We need the floor plate for the control cabinet of an outdoor circuit breaker, 600 a year. Measure from the middle pole's axis, x to the right, y to the rear. The walls' inner faces are at x = ±289.8 and y = -127.3 (3 mm bends), and the door frame's is at y = 317.3.

A partition stands on the floor from y = 47 to 51.8. In front of it is the customer's relay bay, with M25 glands at x = -222, -176 and -130, y = -83. The bay's front opening begins 14 mm above the floor, and rain can enter.

Behind the partition, two station cables rise through M20 glands, 24 mm across flats, to terminals at x = 194 to 272, y = 219.5. A screened M20 breather drains that room. M20 threads are 7 mm long and take 3 mm locknuts.

A mechanism of up to 50 kg slides in on two welded bars, 220 x 19 mm, at x = -160 and 70.

Cables, drainage and one heavy sliding load shape this floor. It is a flat S235 sheet, cut by laser and deburred, with one nut welded underneath, and is painted with the cabinet.

The glands set an upper limit on thickness. At 2.66 mm, a 7 mm thread leaves 4.3 mm for its 3 mm locknut; a 4.76 mm plate would leave only 2.2 mm. The two welded bars stiffen the sheet where the mechanism slides in.

The M20 gland holes are 20.3 mm, at x = 222 and 264, y = 240. That is under the terminals and about 20 mm behind them, so the cores rise almost straight. At 42 mm apart, the glands' corners leave 14 mm for a spanner. A third 20.3 mm hole, at x = 120, y = 270, takes the breather. With a locknut inside, the breather's thread would stand 4.3 mm above the floor, and water would stand as deep before it ran out. So an unplated thin nut M20 x 1.5, 30 mm across flats and 10 mm thick, is welded under this hole; the breather screws up into it without a locknut, and its 7 mm thread ends 3 mm below the sheet. The nut's thread is plugged while the cabinet is painted.

The M25 holes are 25.3 mm. An 8 mm drain lies in the bay at x = -176, y = 10. Without it, rain could stand 14 mm deep behind the opening's lower edge.

CAD program (build123d, mm):

```python
"""Cabinet floor."""

import math
from build123d import *

GAUGE_12 = 2.66
SHEET_EDGE = 0.3  # the outer panels' cut edges are broken by hand before folding and welding
GLAND_D = 20
CAB_W = 585
CAB_D = 450
CAB_BEND = 3
ENTRY_D, ENTRY_X, ENTRY_Y, ENTRY_PITCH = 25.3, -176, -83, 46  # holes for M25 glands
DRAIN_D, DRAIN_Y = 8, 10
GLANDS, BREATHER = [(222, 240), (264, 240)], (120, 270)
BREATHER_NUT_FLATS, BREATHER_NUT_H = 30, 10  # thin nut; the breather's 7 thread ends in it, below the sheet
BEAM_D = 260
FRONT = -BEAM_D / 2
CAB_REAR = FRONT + CAB_D
CAB_IN = CAB_W - 2 * GAUGE_12


def outline(*corners):
    """A polygon through corners (x, y), or (x, y, radius) where they are rounded."""
    points = [tuple(c)[:2] for c in corners]
    clockwise = sum(a[0] * b[1] - a[1] * b[0] for a, b in zip(points, points[1:] + points[:1])) < 0
    rounded = [c for c in corners if isinstance(c, tuple) and len(c) == 3]
    with BuildSketch() as sketch:
        Polygon(*(points[::-1] if clockwise else points), align=None)
        for radius in sorted({c[2] for c in rounded}):
            fillet([v for v in sketch.vertices() if any(c[2] == radius and math.dist((v.X, v.Y), c[:2]) < 1e-4 for c in rounded)], radius)
    return sketch.sketch


def deburred(sheet, thickness):
    """A flat or folded sheet with its cut edges broken on both sides."""
    with BuildPart() as piece:
        add(sheet)
        folds = piece.faces().filter_by(GeomType.CYLINDER).edges().filter_by(GeomType.LINE)
        chamfer([edge for edge in piece.edges() if edge not in folds and abs(edge.length - thickness) > 1e-3], SHEET_EDGE)
    return piece.part


def cabinet_plan():
    """The inside of the cabinet from above, about the middle pole's axis."""
    front, rear = FRONT + GAUGE_12, CAB_REAR - GAUGE_12
    return outline((-CAB_IN / 2, front, CAB_BEND), (CAB_IN / 2, front, CAB_BEND), (CAB_IN / 2, rear), (-CAB_IN / 2, rear))


with BuildPart() as floor:
    extrude(cabinet_plan(), GAUGE_12)
    with Locations((ENTRY_X, ENTRY_Y)), GridLocations(ENTRY_PITCH, 0, 3, 1):
        Hole(ENTRY_D / 2)
    with Locations((ENTRY_X, DRAIN_Y)):
        Hole(DRAIN_D / 2)
    with Locations(*GLANDS, BREATHER):
        Hole((GLAND_D + 0.3) / 2)  # gland hole M20

with BuildPart() as welded:
    add(deburred(floor.part, GAUGE_12))
    with BuildSketch():  # the breather's nut, welded under its hole
        with Locations(BREATHER):
            RegularPolygon(BREATHER_NUT_FLATS / 2, 6, major_radius=False)
            Circle(GLAND_D / 2, mode=Mode.SUBTRACT)  # M20 x 1.5
    extrude(amount=-BREATHER_NUT_H)

result = welded.part
```
